Where the power cable enters a servo motor, a cover must keep out oil and hosed water and hold the cable against pulling. 100,000 a year.

Datum: a point on the housing's flat top; x across, y rearward, z up.

- Two M2.5 threads at (±8, 2.1), right through the housing's wall.
- Opening for the phase plug, 12 x 4.4, centred at (0, 8.3); the leads arch over from the cable to it.
- Earth screw at (6.3, −5.3), its head 5.6 across, with its top at z = 5.5.
- Cable, 6.8 mm, leaving forward at y = −12.7 with its centre at z = 5.9.
- Lower clamp jaw on the housing, with ridges across the cable at y = −7.4 and −5.1.
- Rubber gasket: a frame 2 thick, to be squeezed by a fifth, with a collar 8.8 across round the cable.

Nothing may rise above z = 18. The housing gets hot, so the squeeze must not depend on plastic staying tight over rubber.

Cable, leads and earth screw set the room inside: 11.1 mm high under a 1.6 mm roof, so 12.7 over all. The cap is 23.6 x 25.4 mm at its foot.

It is moulded in flame-retardant, glass-filled PBT. Outer walls lean 6°, and everything draws one way, so the mould has no slides. The cable leaves through an arch open to the seat, which the gasket's collar fills.

A rebate 1.6 deep sets the gasket's squeeze: 2 mm becomes 1.6. Round each screw a foot reaches down to the housing, so the screws clamp plastic on metal and the rubber cannot be over-squeezed. Their heads sit in side notches at 8.7 mm; a 12 mm screw then has 3.3 mm of thread. The gasket runs inside the screws, and their threads open into the motor, so the screws must be set in thread sealant; without it oil and water get in past them.

Two ribs over the lower jaw's ridges form the upper jaw. Their crests follow a 5.5 mm circle, 1.3 less than the cable, and the same two screws press them into its jacket.

CAD program (build123d, mm):

```python
"""Power cap."""

from functools import cache
from math import cos, radians, sin, tan
from build123d import *

CLEARANCE = {2: 2.4, 2.5: 2.9, 3: 3.4}
CAP_DRAFT, CAP_WALL, CAP_ROOF, CAP_SKIRT, CAP_NOTCH_R, CAP_BOSS_R = 6, 1.9, 1.6, 0.9, 2.9, 4.1
GASKET_ROOM = 1.6
GROMMET_WALL = 0.9
CAP_FOOT_R = 2.5  # the screws draw these feet down on metal
SADDLE_GRIP = 0.5
RIDGE_GRIP = 1.3
CLAMP_FROM = 4.3
CLAMP_L = 4.3
CLAMP_W = 8.6
CLAMP_RIB_T = 1.3
RIDGE_AT = 1
RIDGE_W = 0.6
POWER_CAP = dict(
    corners=((-11.8, -12.7), (11.8, -12.7), (11.8, 12.7), (-11.8, 12.7)), height=12.7, ledge=8.7,
    screws=((-8, 2.1), (8, 2.1)), exit=(0, -12.7, 5.9), heading=0, cable=6.8, corner_notches=False)
ON_FLOOR = (Align.CENTER, Align.CENTER, Align.MIN)


def slope(degrees):
    return tan(radians(degrees))


def turned(point, degrees):
    c, s = cos(radians(degrees)), sin(radians(degrees))
    return (point[0] * c - point[1] * s, point[0] * s + point[1] * c)


def half_section(*points):
    """A profile to revolve about z, from (radius, z) corners."""
    with BuildSketch(Plane.XZ) as section:
        with BuildLine():
            Polyline(*points, close=True)
        make_face()
    return section.sketch


def cap_plan(cap, inset, radius=0.8):
    with BuildSketch() as plan:
        Polygon(*cap["corners"], align=None)
        if inset:
            offset(amount=-inset, kind=Kind.INTERSECTION)
        fillet(plan.vertices(), radius)
    return plan.sketch


def cap_block(cap, inset, height):
    """The cap's leaning walls, set in by inset."""
    with BuildPart() as block:
        loft([cap_plan(cap, inset), Pos(0, 0, height) * cap_plan(cap, inset + height * slope(CAP_DRAFT))], ruled=True)
    return block.part


def cap_screw_places(cap, radius):
    """A round about each screw, drawn out to the cap's side or corner."""
    with BuildSketch() as places:
        for x, y in cap["screws"]:
            out_x, out_y = radius * x / abs(x), radius * y / abs(y) * cap["corner_notches"]
            with Locations((x + out_x, y + out_y)):
                RectangleRounded(4 * radius, 2 * (radius + abs(out_y)), radius - 0.1)
    return places.sketch


def cap_room(cap):
    with BuildPart() as room:
        add(cap_block(cap, CAP_WALL, cap["height"] - CAP_ROOF))
        extrude(cap_screw_places(cap, CAP_BOSS_R - 0.1), cap["height"], taper=-1.5, mode=Mode.SUBTRACT)
    return room.part


def exit_plane(cap):
    """Square to the cable where it leaves; its z points into the cap and its y up."""
    x, y = turned((0, 1), cap["heading"])
    return Plane(cap["exit"], x_dir=(-y, x, 0), z_dir=(x, y, 0))


def arch(cap, radius):
    """An arch over the cable, open to the cap's seat."""
    drop = cap["exit"][2]
    with BuildSketch(exit_plane(cap)) as sketch:
        Circle(radius)
        Polygon((-radius, 0), (-radius - 0.15, -drop), (radius + 0.15, -drop), (radius, 0), align=None)
    return sketch.sketch


def clamp_bore(cable, before, after):
    """Along z from 0: a trough a little narrower than the cable, with two ridges that bite into its jacket."""
    r, crest = (cable - SADDLE_GRIP) / 2, (cable - RIDGE_GRIP) / 2
    ridges = [(radius, middle + step) for middle in (RIDGE_AT, CLAMP_L - RIDGE_AT)
              for radius, step in ((r, -RIDGE_W), (crest, -RIDGE_W / 2), (crest, RIDGE_W / 2), (r, RIDGE_W))]
    with BuildPart() as bore:
        revolve(half_section((0, -before), (r, -before), *ridges, (r, CLAMP_L + after), (0, CLAMP_L + after)), Axis.Z)
    return bore.part


def clamp_jaw(cap, width, thickness, ribs, face, root, draft):
    """A jaw across the cable, solid or as a rib under each ridge; it widens from its face, at that height over the cap's seat, to its root."""
    start = exit_plane(cap).offset(CLAMP_FROM)
    middle = start.offset(CLAMP_L / 2).origin
    with BuildPart() as jaw:
        with BuildSketch(Plane((middle.X, middle.Y, face), x_dir=start.x_dir, z_dir=(0, 0, 1))):
            with GridLocations(0, CLAMP_L - 2 * RIDGE_AT, 1, ribs):
                RectangleRounded(width, thickness, 0.5)
        extrude(amount=root - face, taper=-draft)
        with Locations(start):
            add(clamp_bore(cap["cable"], 1, 1), mode=Mode.SUBTRACT)
    return jaw.part


def cap_outside(cap):
    with BuildPart() as outside:
        add(cap_block(cap, 0, cap["height"]))
        fillet(outside.edges().group_by(Axis.Z)[-1], 0.5)
        extrude(Pos(0, 0, cap["ledge"]) * cap_screw_places(cap, CAP_NOTCH_R), cap["height"] - cap["ledge"], taper=-2, mode=Mode.SUBTRACT)
    return outside.part


def cap_part(cap):
    with BuildPart() as part:
        add(cap_outside(cap))
        add(cap_room(cap), mode=Mode.SUBTRACT)
        extrude(cap_plan(cap, CAP_SKIRT) - cap_screw_places(cap, CAP_FOOT_R), GASKET_ROOM, mode=Mode.SUBTRACT)
        add(clamp_jaw(cap, CLAMP_W, CLAMP_RIB_T, 2, cap["exit"][2] + 0.3, cap["height"] - CAP_ROOF + 0.2, 1))
        with Locations(*cap["screws"]):
            Cone(CLEARANCE[2.5] / 2 + 0.1, CLEARANCE[2.5] / 2, cap["ledge"], align=ON_FLOOR, mode=Mode.SUBTRACT)
        extrude(arch(cap, cap["cable"] / 2 + GROMMET_WALL), 3.5, dir=exit_plane(cap).z_dir, mode=Mode.SUBTRACT)
    return part.part


@cache
def make_power_cap():
    return cap_part(POWER_CAP)


result = make_power_cap()
```
